- Closes the front of a welded outdoor cabinet above the door opening and, turned over, below it.
- Datum: middle of the opening's edge, on the body's front face; x along the edge, z away from the opening, mm.
- The roof or floor lies at z = 52.5. The jambs, 1.5 thick, end at x = ±349; their own sealing lips stop level with the opening's edge.
- The door's foam, 15 wide, is centred on z = 6 and turns the corners at x = ±352. It must be met 18 ahead of the front face.
- A lock rod slides up to 22 behind the edge at x = 308 to one side, and pushes forward with 110 N.
- Rain runs down the front and must not enter.
- 400 a year, unpainted.

One piece serves as header and sill because it is the same from either end. It is 304 sheet, 1.5 mm, laser cut and folded twice, into three legs: a face 52.5 mm high, a flange 18 mm forward, and a lip turned 12 mm away from the opening. The lip meets the foam, and above the door the three legs form a gutter.

The lip is 716 mm long, so it covers the corners where the jambs' lips stop. The face is cut back to 698 mm to fit between the jambs.

The rod pushes 41 mm from the welded end, which bends the piece with about 4.2 N m. The flange alone, 18 x 1.5 mm, has a section modulus of 81 mm³ and would see 52 MPa, so the thin sheet is enough.

CAD program (build123d, mm):

```python
"""Lintel. Header above the opening and, turned over, sill below it; z = 0 is the opening's edge."""

import math
from build123d import *

WIDTH = 800
HEIGHT = 1525
WALL_T = 1.5
OPENING_W, OPENING_H = 692, 1420
LINTEL_H = (HEIGHT - OPENING_H) / 2
LIP_OUT, LIP_W = 18, 12  # the gutter lip round the opening
Z = Vector(0, 0, 1)


def folded(points, t, mid_radius=None):
    """The section of a sheet t thick along a mid-line; bends have an inside radius of t."""
    corners, radius = [Vector(p) for p in points], mid_radius or 1.5 * t
    ways = [(b - a).normalized() for a, b in zip(corners, corners[1:])]
    with BuildSketch() as section:
        with BuildLine():
            for off in (t / 2, -t / 2):
                last = corners[0] + Z.cross(ways[0]) * off
                for corner, a, b in zip(corners[1:], ways, ways[1:]):
                    setback = radius * math.tan(math.radians(a.get_angle(b)) / 2)
                    start, end = corner - a * setback + Z.cross(a) * off, corner + b * setback + Z.cross(b) * off
                    Line(last, start)
                    TangentArc(start, end, tangent=a)
                    last = end
                Line(last, corners[-1] + Z.cross(ways[-1]) * off)
            for k in (0, -1):
                Line(corners[k] + Z.cross(ways[k]) * t / 2, corners[k] - Z.cross(ways[k]) * t / 2)
        make_face()
    face = section.face()
    return face if face.normal_at().Z > 0 else -face


def block(xs, ys, zs, mode=Mode.ADD):
    """A box between limits, in the part being built."""
    return add(Solid.make_box(*(abs(b - a) for a, b in (xs, ys, zs)), Plane((min(xs), min(ys), min(zs)))), mode=mode)


m, face = WALL_T / 2, OPENING_W / 2 + 2 * WALL_T
with BuildPart() as lintel:
    extrude(Plane.YZ * folded([(m, LINTEL_H), (m, m), (m - LIP_OUT, m), (m - LIP_OUT, LIP_W)], WALL_T), amount=OPENING_W / 2 + LIP_W, both=True)
    for s in (-1, 1):
        block((s * face, s * WIDTH / 2), (-WALL_T, WALL_T), (0, LINTEL_H), Mode.SUBTRACT)

result = lintel.part
```
